Needed: the fixed axle of a toothed-belt idler, held at its lower end only. It stands on a 12.7 mm steel shelf with a slot 13.5 mm wide and 23.5 mm long, along which it shifts 5 mm either way to tension the belt. From the shelf's top, the wheel occupies 14 to 46 mm, and its lower opening is 36 mm across. Two bearings of 20 x 42 x 12 mm sit in it from 17 to 41 mm; their inner rings are about 27 mm across and are clamped from above by a cap with an M8 screw. The belt turns back round the wheel, and each of its two runs pulls with about 1,000 N: 2,000 N together, at 30 mm height. The cell runs indoors, and 20 are made a year.

Held at one end, the stud must not tip: 2,000 N at 30 mm is 60 N m. A foot 40 mm across and 12 mm high takes this: about its edge, 20 mm out, it asks 3 kN of the clamping screw, and an M12 gives some 30 kN. It also covers the slot at both ends of the adjustment, and stays 2 mm below the wheel. An M12 thread, 18 mm deep, lets one screw from below clamp it.

Above the foot a 25 mm collar rises to 17 mm and carries the inner rings without touching the outer ones. The 20 mm journal ends at 40.5 mm, half a millimetre below the upper bearing's face, so the cap clamps the rings and not the stud. An M8 thread in the top takes its screw. At the shoulder, which the M12 thread just passes, 2,000 N x 13 mm gives about 38 N/mm². All diameters are round one axis, so it is turned from free-cutting steel bar and blackened.

The model, in build123d:

```python
"""Idler stud. The X idler stands free, on a wide foot and an M12 screw."""

from build123d import *

PITCH = {4: 0.7, 5: 0.8, 6: 1, 8: 1.25, 12: 1.75, 16: 2}  # ISO 261
TAP_DRILL = {4: 3.3, 5: 4.2, 6: 5, 8: 6.8, 12: 10.2, 16: 14}
LEAD_IN = 0.5
IDLER_BEARING = (20, 42, 12)
IDLER_FLOOR = 3
AXLE_COLLAR = 25
AXLE_OUT = 14
AXLE_THREAD = 15
STUD_FOOT = (40, 12)
STUD_THREAD = 18
AXLE_SHOULDER, AXLE_SEAT = AXLE_OUT + IDLER_FLOOR, 2 * IDLER_BEARING[2] - 0.5
UP = (0, 0, 1)
DOWN = (0, 0, -1)
UNDER = (Align.CENTER, Align.CENTER, Align.MAX)
CUT = Mode.SUBTRACT


def disc(d, z0, z1, mode=Mode.ADD):
    with Locations((0, 0, (z0 + z1) / 2)):
        Cylinder(d / 2, abs(z1 - z0), mode=mode)


def drill(d, depth, spots, face=UP):
    """Holes into the face that looks toward `face`."""
    with Locations(*[Plane(s, z_dir=face) for s in spots]):
        Cylinder(d / 2, depth, align=UNDER, mode=CUT)


def tap(d, depth, spots, face=UP):
    """Blind threads, drilled three pitches deeper."""
    drill(d, depth, spots, face)
    drill(TAP_DRILL[d], depth + 3 * PITCH[d], spots, face)


def journal(d, z0, z1):
    """A shaft with a lead-in at its end."""
    disc(d, z0, z1 - LEAD_IN)
    with Locations((0, 0, z1)):
        Cone(d / 2, d / 2 - LEAD_IN, LEAD_IN, align=UNDER)


top = AXLE_SHOULDER + AXLE_SEAT
with BuildPart() as p:
    disc(STUD_FOOT[0], 0, STUD_FOOT[1])
    disc(AXLE_COLLAR, 0, AXLE_SHOULDER)
    journal(IDLER_BEARING[0], AXLE_SHOULDER, top)
    disc(TAP_DRILL[8], 0, top, CUT)
    disc(8, top - AXLE_THREAD, top, CUT)
    tap(12, STUD_THREAD, [(0, 0, 0)], DOWN)

result = p.part
```
